This block joins the waist arm of an exoskeleton to its left leg. Datum: hip axis; X forward, Y up, Z outboard.

- Leg hanger: a knuckle from X −7.975 to 17.975, up to Y 104, inner face at Z −2, outer face at Z 20, entering from below. M10 bolts along X, at Y 66 and 94, Z 9, must clamp it, with the leg tilted about the lower bolt by up to 4° inward or 3° outward.
- Waist arm: a tongue from behind, Y 134 to 177, Z 8 to 16, reaching X 18, with M6 clearance holes at X −9 and 11, Y 142 and 169.
- A 6 mm cable passes from the tongue down to the leg, outboard of both.
- A waist-belt loop of 4 mm rod enters the rear face at Y 124 and 176, Z −9.
- A cosmetic panel covers the face at Z 31, with M3 inserts at (−13, 57.5), (23, 57.5) and (−3, 183).
- With the hip bent to its stop, the finger shield in the leg's cover lies outboard of Z 20.5, up to a line from (5, 45.9) to (28, 54.3).
- Torque 230 N·m about the hip axis.
- The wearer's hip is directly inboard.
- 50 a year.

The block turns a fork below into a pocket above, with 230 N·m passing between them. I mill it from one piece of 7075-T6, 46 × 140 × 45 mm.

The fork is 26 mm wide between two 10 mm walls. The M10 bolts pass the rear wall and are threaded into the front one, so tightening draws the walls onto the knuckle with no nuts to hold.

Just above the fork the full torque runs through both walls and the floor. That section has about 12,300 mm³, so it sees 19 MPa. The walls' thickness is there for the M10 threads.

The tongue's pocket has 0.05 mm of play above and below. If it took none of the torque, the four M6 screws would carry 3.4 kN each. A relief at the pocket's mouth leaves room for a radius at the tongue's root.

A channel outboard of the tongue runs down into the fork for the cable. Below Y 119 the inner face steps back 6 mm from the wearer. The step's outer edges and the inner face's edges above and below it are rounded to 1.5 mm, since left sharp they would lie against the wearer's hip. The panel's screws are sunk from that side, and the belt loop's holes are cross-drilled for 2 mm pins.

CAD program (FreeCAD, mm):

```python
"""Hip block left. It is drawn for the right leg with Z outboard, then mirrored, so outboard is -Z in the result."""

import FreeCAD as App
import Part
from FreeCAD import Vector

PITCH = {2.5: 0.45, 3: 0.5, 4: 0.7, 5: 0.8, 6: 1, 8: 1.25, 10: 1.5}
CLEARANCE = {2.5: 2.9, 3: 3.4, 4: 4.5, 5: 5.5, 6: 6.6, 8: 9, 10: 11}
SLIDE_FIT = 0.05
BAND_X = (-37, 36)
LOOP_D = 4
LOOP_H = 52
LOOP_X = (24, 52)
LOOP_PIN_D = 2
LOOP_PIN_X = 30
HIP_X, HIP_Y, HIP_STEP_Y, HIP_Z = (-18, 28), (48, 188), 119, (-14, -8, 31, 37)
HIP_WALL, HIP_CORNER, HIP_BLEND, HIP_PANEL_SCREWS = 10, 3, 1.5, [(-13, 57.5), (23, 57.5), (-3, 183)]
HIP_CORNER_CUT, HIP_CORNER_Z = ((5, 48), (28, 55.4)), 18.5  # under the cover, the lower front corner clears the finger shield
TILT_Y = 66
TILT_Z = 9
TILT_BOLT = 10
KNUCKLE_Y = (43, 104)
KNUCKLE_FLOOR_Z = -5
TILT_LOCK_Y = 94
BELT_LOOP_Y, BELT_LOOP_Z, BELT_PIN_L = 150, -9, 10  # a strap loop behind each hip block takes the waist belt
TONGUE_Y = (134, 177)
TONGUE_Z = (8, 16)
TONGUE_R = 4.2
TONGUE_SCREWS = [(x, y) for x in (-9, 11) for y in (142, 169)]
FORK_X = (HIP_X[0] + HIP_WALL, HIP_X[1] - HIP_WALL)
TILT_BOLTS = [(TILT_Y, TILT_Z), (TILT_LOCK_Y, TILT_Z)]
FORE = Vector(1, 0, 0)
AFT = Vector(-1, 0, 0)
OUT = Vector(0, 0, 1)
IN = Vector(0, 0, -1)


def panel(x0, x1, y0, y1, z, height, radius=0):
    """A plate from z upward; the radius rounds its upright edges."""
    plate = Part.makeBox(x1 - x0, y1 - y0, height, Vector(x0, y0, z))
    if radius:
        plate = plate.makeFillet(radius, [e for e in plate.Edges if e.BoundBox.ZLength > height / 2])
    return plate


def plain(d, depth):
    return Part.makeCylinder(d / 2, depth)


def tapped(d, depth):
    """A blind thread; the tap drill runs two pitches deeper."""
    pitch = PITCH[d]
    return plain(d, depth).fuse(plain(d - pitch, depth + 2 * pitch))


def counterbored(d, bore, sink, depth):
    return plain(bore, sink).fuse(plain(CLEARANCE[d], depth))


def drill(block, cutter, way, points):
    """Cuts a hole from each point along way."""
    turn = App.Rotation(Vector(0, 0, 1), way)
    for point in points:
        block = block.cut(cutter.transformed(App.Placement(Vector(*point), turn).toMatrix()))
    return block


def on(z, points):
    return [(x, y, z) for x, y in points]


def at_depth(x, points):
    return [(x, y, z) for y, z in points]


LOOP_SOCKET = (LOOP_D + 0.1, BAND_X[1] - LOOP_X[0] + 0.5)
LOOP_PINS = [(LOOP_PIN_X, s * LOOP_H / 2) for s in (-1, 1)]
BELT_LOOP_X = HIP_X[0] + BAND_X[1]  # the waist belt's loop points rearward from here
BELT_PINS = [(BELT_LOOP_X - x, BELT_LOOP_Y + y) for x, y in LOOP_PINS]


def hip_corner(z, height):
    (x0, y0), (x1, y1) = HIP_CORNER_CUT
    corners = [Vector(x0, y0, z), Vector(x1, y0, z), Vector(x1, y1, z), Vector(x0, y0, z)]
    return Part.Face(Part.makePolygon(corners)).extrude(Vector(0, 0, height))


def make_hip_block_right():
    (x0, x1), (y0, y1), (inner, lower, face, _) = HIP_X, HIP_Y, HIP_Z
    block = panel(x0, x1, y0, y1, inner, face - inner, HIP_CORNER)
    block = block.cut(panel(x0 - 10, x1 + 10, y0 - 10, HIP_STEP_Y, inner - 10, lower - inner + 10))

    # toward the wearer all edges are rounded, but for the step's inner corner
    edges = []
    for e in block.Edges:
        centre = e.CenterOfMass
        inner_corner = abs(centre.y - HIP_STEP_Y) < 0.1 and abs(centre.z - lower) < 0.1
        if e.BoundBox.ZMax < lower + 0.1 and not inner_corner:
            edges.append(e)
    block = block.makeFillet(HIP_BLEND, edges)

    # the fork of the hanger; its cheeks, like all faces that fit, are masked from the paint
    block = block.cut(panel(*FORK_X, y0 - 10, KNUCKLE_Y[1] + 6, KNUCKLE_FLOOR_Z, face, 6.5))
    # seat of the arm's tongue, and the loom's way down
    block = block.cut(panel(x0 - 10, x1 - 5, TONGUE_Y[0] - SLIDE_FIT, TONGUE_Y[1] + SLIDE_FIT, TONGUE_Z[0], face, 4.5))
    block = block.cut(panel(*FORK_X, KNUCKLE_Y[0], TONGUE_Y[1], TONGUE_Z[0], face))
    # relief for the tongue's root
    block = block.cut(panel(x0 - 10, x0 + TONGUE_R, TONGUE_Y[0] - 4, TONGUE_Y[1] + 4, TONGUE_Z[0] - TONGUE_R, face, 4.1))
    block = block.cut(hip_corner(HIP_CORNER_Z, face))
    block = block.removeSplitter()

    block = drill(block, tapped(6, 10), IN, on(TONGUE_Z[0], TONGUE_SCREWS))
    block = drill(block, plain(TILT_BOLT + 0.2, HIP_WALL), FORE, at_depth(x0, TILT_BOLTS))
    block = drill(block, plain(TILT_BOLT, HIP_WALL), AFT, at_depth(x1, TILT_BOLTS))
    block = drill(block, plain(*LOOP_SOCKET), FORE, [(x0, y, BELT_LOOP_Z) for _, y in BELT_PINS])
    block = drill(block, plain(LOOP_PIN_D, BELT_PIN_L + 1), OUT, on(inner, BELT_PINS))
    for x, y in HIP_PANEL_SCREWS:
        start = inner if y > HIP_STEP_Y else lower
        block = drill(block, counterbored(3, 6.5, face - 26 - start, face - start), OUT, [(x, y, start)])
    return block


piece = make_hip_block_right()

result = piece.mirror(Vector(0, 0, 0), Vector(0, 0, 1))
Part.show(result)
```
